- Where it works: on an upright steel tongue that ends a robot's turning range, one piece on each flank. It softens the contact when the robot is driven slowly against the stop.
- The tongue's flank is flat and 20 mm wide. The moving steel block overlaps only its top 12 mm.
- At the end of normal travel the block's nearest edge is about 6.5 mm from the bare flank. It must not touch the piece there.
- In a runaway the force may reach about 11 kN. The tongue then bends and is renewed together with this piece.
- It sits inside the base, beside a greased gearbox seal.
- Yearly need: 3,000.

This buffer only has to take slow contacts; the tongue deals with a runaway. At 11 kN its 18 × 12 mm face would see 51 MPa and be crushed, which is allowed.

Grease is close by, so I choose nitrile rubber, in a hard grade of 90 Shore A that doesn't squash flat at a light touch. A plain block can be die-cut from sheet and bonded to the flank, with no screw hole to weaken the tongue.

The height is 12 mm, exactly the overlap with the block; more would never be touched. The width is 18 mm, which leaves 1 mm of steel at each edge for placing it. At 4 mm thick it stands about 2.5 mm clear of the block at the end of normal travel, so the robot never rubs it in use.

CAD program (CadQuery, mm):

```python
"""Stop buffer."""

import cadquery as cq

STOP_BUFFER = (18, 12, 4)

result = cq.Workplane("XY").box(*STOP_BUFFER, centered=(True, True, False))
```
